Inside a robot's chest, two upright aluminium cheeks, 10 mm thick, stand with their middles 92 mm to the left and right of centre. This part bridges their top edges and carries the bearing housing of the neck. Positions are from the centre between the shoulders, with y backward.

The cheeks have M4 threads in their top edges at y = ±32. The neck housing is centred at y = -28, has a 44 mm spigot pointing down, and takes four M4 screws from below on a radius of 28, at the front, back and sides. Shoulder housings stand against the cheeks' outer faces and rise 3.5 mm above their tops for 28 mm to each side of y = 0.

Cables come up behind the neck, so the area beyond y = 22 must stay open up to 68 mm from centre. A push of 80 N on the head acts 147 mm above the part. Sixty a year, indoors.

Everything it touches is flat, so it can be a flat plate: 4 mm S235, laser-cut, tumbled and zinc-plated. A 44.3 mm hole centres the housing's spigot, and the 4.5 mm screw holes have clearance to match.

The outline is a bridge with wide ends. Each end runs 80 mm along its cheek to reach both screws, while the middle stops at y = 20, which leaves the cables their way up. The outer edges are notched for 58 mm, so the shoulder housings can rise beside the plate.

A push of 80 N on the head brings 11.8 N m. Each arm of the bridge is 50 mm wide at its narrowest. A sideways push bends it with about 19 MPa, and one from the front twists it with about 22 MPa, both far below yield.

CAD program (CadQuery, mm):

```python
"""Neck plate."""

import math
import cadquery as cq

NECK_Y = -28
PLATE_T = 4
CHEEK_X = 87
CHEEK_T = 10
CHEEK_HIGH_Y = 32
NECK_SPIGOT = 44
NECK_SCREW_R = 28


def polar(r, degrees):
    return r * math.cos(math.radians(degrees)), r * math.sin(math.radians(degrees))


def grid(x, y):
    """The corners of a rectangle about the origin."""
    return [(i * x / 2, j * y / 2) for i in (-1, 1) for j in (-1, 1)]


def spokes(r, first=0):
    return [polar(r, first + 90 * k) for k in range(4)]


def shifted(points, x, y):
    return [(x + u, y + v) for u, v in points]


def both_sides(points):
    return [(side * x, y) for side in (1, -1) for x, y in points]


CHEEK_MIDDLE = CHEEK_X + CHEEK_T / 2

side = [(30, -66), (52, -30), (76, -30), (80, -40), (CHEEK_MIDDLE + 7, -40), (CHEEK_MIDDLE + 7, 40), (80, 40), (70, 20)]
outline = side + [(-x, y) for x, y in side[::-1]]

# clears the flanges of the shoulder housings
reliefs = (
    cq.Workplane("XY")
    .pushPoints(both_sides([(CHEEK_X + CHEEK_T + 4.5, 0)]))
    .rect(10, 58)
    .extrude(PLATE_T)
    .edges("|Z")
    .fillet(1)
)

plate = (
    cq.Workplane("XY")
    .polyline(outline)
    .close()
    .extrude(PLATE_T)
    .edges("|Z")
    .fillet(4)
    .cut(reliefs)
    .faces(">Z")
    .workplane(origin=(0, 0, PLATE_T))
    .pushPoints([(0, NECK_Y)])
    .hole(NECK_SPIGOT + 0.3)
    .faces(">Z")
    .workplane(origin=(0, 0, PLATE_T))
    .pushPoints(shifted(spokes(NECK_SCREW_R), 0, NECK_Y) + grid(2 * CHEEK_MIDDLE, 2 * CHEEK_HIGH_Y))
    .hole(4.5)
)

result = plate
```
